Two uprights a year carry a tilting frame between them; each takes 95 N of weight, and up to 200 N sideways when someone leans on the frame. From the top of its foot plate (z = 0), the upright holds an 18 mm pivot shank at z = 388 mm, and below that pivot, on one upright only though both are made alike, an M6 stop at 48 mm, the 6 mm shank of a friction pad at 63 mm and an M8 clamp screw at 79 mm. A scale wheel of 136 mm diameter turns 1 mm from that upright's inner face, and its ticks, at radii of 44 to 53 mm, must be read from outside above the pivot. On the outside, a block 39.7 mm wide and 25 mm deep backs the pivot, and two stiffening plates, 406 mm high, stand against flanks 50 mm apart. A third, 6 mm thick and 288 mm high, stands on the centre line below the block.

A flat inner face toward the wheel and a hollow outside for the block describe a channel with its web inward. I saw 50 × 30 × 5 mm mild steel channel to 470 mm, and it welds readily to foot and stiffeners. Its roots come rounded and would hold the square-edged block off the web, so from z = 350 mm to the top the hollow is milled 40 mm wide with square roots, as drawn.

Leaning gives 200 × 388 = 77,600 N mm at the foot. The channel alone has a section modulus of about 2,080 mm³, so it sees 37 MPa even without its stiffeners.

A 28 × 32 mm window, centred 52 mm above the pivot, shows the ticks. A pointer left standing on its sill ends 43.5 mm from the pivot, where the longest ticks begin, so there is no separate pointer to set.

Above z = 406 mm the section carries almost nothing, and the flanges are cut back to 14 mm. There is a 10 mm cable hole near the foot. The fitting holes are made in line after welding, because welding moves them.

CAD program (build123d, mm):

```python
"""Column. The tilt wheel is read at the pointer in its window."""

from build123d import *

CLEAR = {3: 3.4, 4: 4.5, 5: 5.5, 6: 6.6, 8: 9, 10: 11, 12: 13.5}
DOWEL = 6
DISC_FOOT = 452
DISC_T = 10
YOKE_T = 15
YOKE_FOOT = DISC_FOOT + DISC_T
YOKE_TOP = YOKE_FOOT + YOKE_T
FOOT_T = 10
COLUMN_FOOT = YOKE_TOP + FOOT_T
COLUMN_W, COLUMN_DEEP, COLUMN_WALL, COLUMN_H, COLUMN_NECK = 50, 30, 5, 470, 14
GUSSET_H = 406
WINDOW, WINDOW_ABOVE, COLUMN_CABLE_HOLE = (28, 32, 4), 52, (10, 11.5, 18)
POINTER, POINTER_R = (6, 0.6, 7.5), 3.5  # in the window: base, tip, height
AXIS_Z = 875
PIVOT_SHANK = 18
TILT_CLAMP_BELOW = 79
TILT_STOP_R = 48
PAD_BELOW = 63
PIVOT_H = AXIS_Z - COLUMN_FOOT

inner_face = Plane((0, 0, 0), x_dir=(1, 0, 0), z_dir=(0, -1, 0))
(base, tip, height), sill = POINTER, PIVOT_H + WINDOW_ABOVE - WINDOW[1] / 2
with BuildPart() as column:
    with BuildSketch():
        Rectangle(COLUMN_W, COLUMN_DEEP, align=(Align.CENTER, Align.MIN))
        with Locations((0, COLUMN_WALL)):
            Rectangle(COLUMN_W - 2 * COLUMN_WALL, COLUMN_DEEP, align=(Align.CENTER, Align.MIN), mode=Mode.SUBTRACT)
    extrude(amount=COLUMN_H)
    with Locations((0, COLUMN_NECK, GUSSET_H)):
        Box(COLUMN_W, COLUMN_DEEP, COLUMN_H, align=(Align.CENTER, Align.MIN, Align.MIN), mode=Mode.SUBTRACT)
    with BuildSketch(inner_face) as openings:
        with Locations((0, PIVOT_H + WINDOW_ABOVE)):
            RectangleRounded(*WINDOW)
        with Locations((0, sill)):
            Polygon((-base / 2, 0), (base / 2, 0), (tip / 2, height), (-tip / 2, height), align=None, mode=Mode.SUBTRACT)
        fillet(openings.vertices().filter_by(lambda v: abs(abs(v.X) - base / 2) < 0.01), POINTER_R)
        for size, x, z in ((PIVOT_SHANK, 0, PIVOT_H), (CLEAR[6], 0, PIVOT_H - TILT_STOP_R), (DOWEL, 0, PIVOT_H - PAD_BELOW), (CLEAR[8], 0, PIVOT_H - TILT_CLAMP_BELOW), COLUMN_CABLE_HOLE):
            with Locations((x, z)):
                Circle(size / 2)
    extrude(amount=-COLUMN_WALL, mode=Mode.SUBTRACT)

result = column.part
```
